This is the vessel of a traditional copper pail for water, milk and food warmed over a fire. Heights are from the floor, radii from the pail's axis.

- Hold at least 4 litres, and show an everyday fill of about 3.
- Stand on a trivet ring 180 mm across.
- Weigh no more than 1.5 kg.
- Enclose an 8 mm steel hoop, 190 mm in mean diameter, centred 159.5 mm up; leave no raw edge for hands. The finished rim is 200 mm across.
- Take two handle lugs on opposite sides, each on two 5 mm rivets. Their axes point at the pail's axis, 10 degrees either side of the lug's centre, and rise 8 degrees outward. They cross the outer wall at height 144.3 mm, radius 94.3 mm, and need it square to them. Their heads lie inside the pail; pure tin, sweated under each head and wiped over it after riveting, seals the holes.
- In the proof test each lug pulls up with 100 N, presses the rim inward with about 225 N and draws its two rivets outward with about 80 N each.
- Resist sour milk.
- 500 a year, without press dies.

The vessel must be tight over a fire, so I make it from one copper disc, with no seam, and tin the inside against sour milk. Without press dies, spinning is the way; the waist is narrower than the foot, so the mandrel is split.

The wall is 1 mm, for about 1.34 kg. At 1.5 mm it would weigh 2 kg. The foot flares to 214 mm and leaves a 208 mm flat for the trivet. Corners keep a radius of at least 2 mm, for spinning.

A bead 118 mm up marks about 3.3 litres and stiffens the side. Above it the neck bulges, then leans in; at the rivets it leans 8 degrees, square to their axes. The holes are 5.2 mm, easy for a 5 mm shank.

The neck runs tangent into the hoop. The copper wraps 320 degrees round it, outward and down, so the edge ends underneath. The brim holds 4.6 litres.

The model, in CadQuery:

```python
"""Body. With less wrap the rest of the edge stands straight, as it does before the rim is rolled."""

from math import atan, copysign, cos, degrees, radians, sin, tan
import cadquery as cq

WALL = 1  # spinning thins the side to about 0.8; it is drawn even
RIM_D, HEIGHT = 200, 164.5
WIRE_D = 8  # steel hoop inside the rolled rim
WRAP = 320  # degrees that the copper is rolled round the wire
ROLL_R = WIRE_D / 2 + WALL
WIRE_R, WIRE_Z = RIM_D / 2 - ROLL_R, HEIGHT - ROLL_R
NECK_LEAN, BULGE_Z = 17, 149.5  # from this height the neck leans in, tangent to the wire
NECK_R = WIRE_R - WIRE_D / 2 * cos(radians(NECK_LEAN))
NECK_Z = WIRE_Z - WIRE_D / 2 * sin(radians(NECK_LEAN))
BULGE_R = NECK_R + (NECK_Z - BULGE_Z) * tan(radians(NECK_LEAN))
PROFILE = [  # corners of the outside: radius, height, rounding
    (0, 0, 0),
    (108, 0, 3),  # foot
    (94, 52, 200),  # waist
    (92.5, 102.5, 6),  # shoulder
    (88, 114.5, 2), (93, 118, 3), (89, 122.5, 2),  # bead between its grooves
    (95.5, 133.5, 20), (BULGE_R, BULGE_Z, 90),  # bulge
    (NECK_R, NECK_Z, 0),
]
FACE_R = 105
RIVET_Z = 146
RIVET_PITCH, GRIP = 37, 13.45  # the grip runs through lug and wall
RIVET_RISE = 8  # the lean of the neck at the holes
RIVET_SPLAY = degrees(atan(RIVET_PITCH / 2 / FACE_R))  # each points at the pail's axis
HOLE_D = 5.2


def turned(axis, angle):
    return cq.Location((0, 0, 0), axis, angle)


RIVET_PLACES = [turned((0, 0, 1), side) * cq.Location((way * RIVET_PITCH / 2, -FACE_R, RIVET_Z))
                * turned((0, 0, 1), way * RIVET_SPLAY) * turned((1, 0, 0), 90 - RIVET_RISE)
                for side in (0, 180) for way in (-1, 1)]


def rounded(corners, inset=0):
    """A line through corners (x, y, rounding), moved to its left by inset: its ends and three points of each arc."""
    points = [cq.Vector(x, y) for x, y, _ in corners]
    ways = [(b - a).normalized() for a, b in zip(points, points[1:])]
    lefts = [cq.Vector(-way.y, way.x) for way in ways]
    line = [points[0] + lefts[0] * inset]
    for point, corner, a, b in zip(points[1:-1], corners[1:-1], lefts, lefts[1:]):
        radius = copysign(corner[2], a.cross(b).z)  # negative where the line turns right
        centre = point + (a + b) * (radius / (1 + a.dot(b)))
        line += [centre - normal * (radius - inset) for normal in (a, (a + b).normalized(), b)]
    line.append(points[-1] + lefts[-1] * inset)
    return [(p.x, p.y) for p in line]


def draw(sketch, line):
    """Draws a rounded line from its first point, where the sketch stands."""
    for start, middle, end in zip(line[1:-1:3], line[2:-1:3], line[3:-1:3]):
        sketch = sketch.lineTo(*start).threePointArc(middle, end)
    return sketch.lineTo(*line[-1])


def rolled(radius, angle, straight=0):
    """A point of the roll, angle degrees on from the neck, then straight on."""
    a = radians(180 + NECK_LEAN - angle)
    return (WIRE_R + radius * cos(a) + straight * sin(a), WIRE_Z + radius * sin(a) - straight * cos(a))


wrap = WRAP

outside = rounded(PROFILE)
inside = rounded(PROFILE, WALL)

section = draw(cq.Workplane("XZ").moveTo(*outside[0]), outside)
section = section.threePointArc(rolled(WIRE_D / 2, wrap / 2), rolled(WIRE_D / 2, wrap))
if wrap < WRAP:
    rest = (ROLL_R - WALL / 2) * radians(WRAP - wrap)
    section = section.lineTo(*rolled(WIRE_D / 2, wrap, rest)).lineTo(*rolled(ROLL_R, wrap, rest))
section = section.lineTo(*rolled(ROLL_R, wrap)).threePointArc(rolled(ROLL_R, wrap / 2), inside[-1])
section = draw(section, inside[::-1]).close()

body = section.revolve(360, (0, 0), (0, 1))

hole = cq.Workplane("XY").circle(HOLE_D / 2).extrude(-2 * GRIP).val()
for place in RIVET_PLACES:
    body = body.cut(cq.Workplane(obj=hole.moved(place)))

result = body
```
